At the back of a robot's foot, the cabinet's cables end in a box. This part is its body; a separate cover carries the sockets.

Heights are from the floor. The foot has two lugs with M8 threads, 100 mm either side of the middle, at heights 45 and 85. The harness, 42 mm across, comes out of the foot in the middle at height 168, through a bought grommet for a 60 mm hole.

The box's middle is at height 130. The cover lies 110 mm out from the lugs. It is held by M4 screws 115 mm either side of that middle and 93 mm above and below it, and it also closes the left and right ends, with its inner faces 154 mm from the middle. An M4 earth screw is needed inside. The column turns above height 300. Dust and boots are the only hazards. We build 400 a year.

The cover closes the front and both ends, which leaves a back, a top and a bottom. That is one strip of 2 mm DC01 sheet, cut by laser and bent four times, with no welding.

The tray is 300 mm wide, 210 high and 110 deep, so it ends 4 mm short of the cover's end faces and leaves room for a seal. Lips along the front edges carry the cover's screws. Two millimetres of sheet hold fewer than three turns of an M4 thread, so the lips and the earth point have 5.4 mm holes for clinch nuts. The open ends let the press tool reach behind the lips.

The back has four 9 mm holes for the lugs and the 60 mm hole for the grommet, 38 mm above the middle. The screws go in from the open front; the lower two lie half under the lip and need a short angled key. Paint protects the sheet; a serrated lock washer under the earth lug bites through it to bare steel.

CAD program (build123d, mm):

```python
"""Connector box, drawn lying on its back.

The origin is the box's middle, 130 above the floor, on the lugs' faces. x is up on the robot; z, called UP here, points out from the lugs to the cover.
"""

from collections import namedtuple
from build123d import *

UP = (0, 0, 1)
LEFT = (0, 1, 0)
RIGHT = (0, -1, 0)
FRONT = (1, 0, 0)


def at_z(point, z):
    return (point[0], point[1], z)


CLEARANCE = {3: 3.4, 4: 4.5, 5: 5.5, 6: 6.6, 8: 9, 10: 11, 12: 13.5, 16: 17.5, 24: 26}
BOX_LUG_X, BOX_LUG_Y, BOX_LUG_SCREWS = -436, 100, (45, 85)
Case = namedtuple("Case", "span width depth")
SHEET, LIP, CLINCH_HOLE = 2, 18, 5.4
CONNECTOR_BOX, CONNECTOR_BOX_Z, CONNECTOR_BOX_HOLE_Z = Case(210, 300, 110), 130, 168
GROMMET_HOLE = 60


def facing(at, way):
    """The plane at a point whose normal is way."""
    guide = Vector(LEFT if abs(way[0]) > 0.99 else FRONT)
    return Plane(at, x_dir=guide - Vector(way) * guide.dot(Vector(way)), z_dir=way)


def side(y):
    """Sketch plane for a side view, x and z; it extrudes toward -y."""
    return Plane.XZ.offset(-y)


Bent = namedtuple("Bent", "sheet width path windows")


def bent_section(b):
    with BuildSketch(side(b.width / 2)) as section:
        with BuildLine():
            FilletPolyline(b.path, radius=1.5 * b.sheet)
        trace(line_width=b.sheet)
    return section.sketch


BOX_LUG_SPOTS = [(BOX_LUG_X, k * BOX_LUG_Y, z) for k in (-1, 1) for z in BOX_LUG_SCREWS]


def lid_spots(c):
    return [(u * (c.span / 2 - 12), v * (c.width / 2 - 35), c.depth) for u in (-1, 1) for v in (-1, 1)]


def tray(c, windows):
    """The back of a box, two walls and their lips."""
    wall, top = c.span / 2 - SHEET / 2, c.depth - SHEET / 2
    path = [(LIP - wall, top), (-wall, top), (-wall, SHEET / 2), (wall, SHEET / 2), (wall, top), (wall - LIP, top)]
    return Bent(SHEET, c.width, path, [*[(p, UP, CLINCH_HOLE) for p in lid_spots(c)], *windows])


CONNECTOR_HOLE = (CONNECTOR_BOX_HOLE_Z - CONNECTOR_BOX_Z, 0)
EARTH_AT = (20, 80, SHEET)
CONNECTOR_TRAY = tray(CONNECTOR_BOX, [(at_z(CONNECTOR_HOLE, SHEET), UP, GROMMET_HOLE), *[((z - CONNECTOR_BOX_Z, y, SHEET), UP, CLEARANCE[8]) for _, y, z in BOX_LUG_SPOTS], (EARTH_AT, UP, CLINCH_HOLE)])
b = CONNECTOR_TRAY

with BuildPart() as part:
    extrude(bent_section(b), amount=b.width, dir=RIGHT)
    for at, way, *size in b.windows:
        with BuildSketch(facing(at, way)):
            Circle(size[0] / 2) if len(size) == 1 else RectangleRounded(*size, b.sheet)
        extrude(amount=1.1 * b.sheet, both=True, mode=Mode.SUBTRACT)

result = part.part
```
